A trailer's foremost leaf spring ends between two upright cheeks under the main beam. Design the cheek. The datum is the beam's underside, at the point above the spring's end; distances are down and forward.

- 199 mm down: M24 bolt of the bar under which the spring's end slides.
- 320 mm down: M24 bolt of the keeper below the spring.
- 400 mm down, 145 mm forward: M24 bolt of the arm that holds the axle lengthwise.
- 310 mm down, 145 mm forward: centre of a tube, 76 mm outside and 5 mm thick, that butts against the cheek's inner face as a cross tie. It must not trap water.
- Loads per cheek: 16 kN upward from the spring, 19 kN lengthwise from the arm in braking.
- The road is 695 mm below the beam; stay at least 200 mm above it.
- 800 a year, left and right, inner and outer.

Braking pulls at the lowest bolt, 400 mm below the weld, so the cheek is widest at the top: 370 mm along the beam. There the moment of 19 x 0.4 = 7.6 kNm gives only 28 MPa in a 12 mm plate. Bearing at the bolts is 19,000 / (24 x 12) = 66 MPa. Both are low for S355.

The outline tapers down round the three bolts and ends 445 mm below the beam, 250 mm above the road. Its lower corners have 40 and 45 mm radii, so nothing sharp catches on rough ground. The bolt holes are 25 mm, one more than the bolts.

A 15 mm hole lies level with the floor of the tie tube, so the tube vents and drains through it.

The cheek is flat, laser-cut S355. With no bends or countersinks, the same piece serves in all four places.

The part in CadQuery (millimetres):

```python
"""Front hanger.

x runs forward from the point above the spring's end, and z up from the road; the beam's underside, the brief's datum, is at z = 695.
"""

import cadquery as cq

CHEEK = 12
FLANGE = 20
AXLE_PITCH = 1310
TYRE_R = 506
TUBE = 150
AXLE_BEAM_Z = 695
CAMBER = 55
LEAF_BEARING = 510
PACK_TOP = TYRE_R - TUBE / 2 - FLANGE
LEAF_END = PACK_TOP + CAMBER
ROCKER_ARM = AXLE_PITCH / 2 - LEAF_BEARING
BOLT_HOLE = 25
VENT_D = 15
KEEPER_Z = 375
TIE_D = 76.1
TIE_WALL = 5
TIE_Z = 385
WEAR_D = 60
WEAR_Z = LEAF_END + WEAR_D / 2
TORQUE_Z = 295


def vent(x, z):
    """The hole that vents and drains a tie, whose middle is at x and z."""
    return x, z - TIE_D / 2 + TIE_WALL + VENT_D / 2, VENT_D


# a third number rounds its corner
points = [(-150, AXLE_BEAM_Z), (-55, KEEPER_Z - 30, 40), (ROCKER_ARM - 45, TORQUE_Z - 45, 45), (ROCKER_ARM + 55, TORQUE_Z - 45, 40),
                  (220, AXLE_BEAM_Z)]
holes = [(0, KEEPER_Z, BOLT_HOLE), (0, WEAR_Z, BOLT_HOLE), vent(ROCKER_ARM, TIE_Z), (ROCKER_ARM, TORQUE_Z, BOLT_HOLE)]

profile = cq.Workplane("XZ").polyline([p[:2] for p in points]).close()
for x, z, d in holes:
    profile = profile.moveTo(x, z).circle(d / 2)
result = profile.extrude(CHEEK / 2, both=True)

for x, z, radius in (p for p in points if len(p) == 3):
    result = result.edges("|Y").edges(cq.selectors.NearestToPointSelector((x, 0, z))).fillet(radius)
```
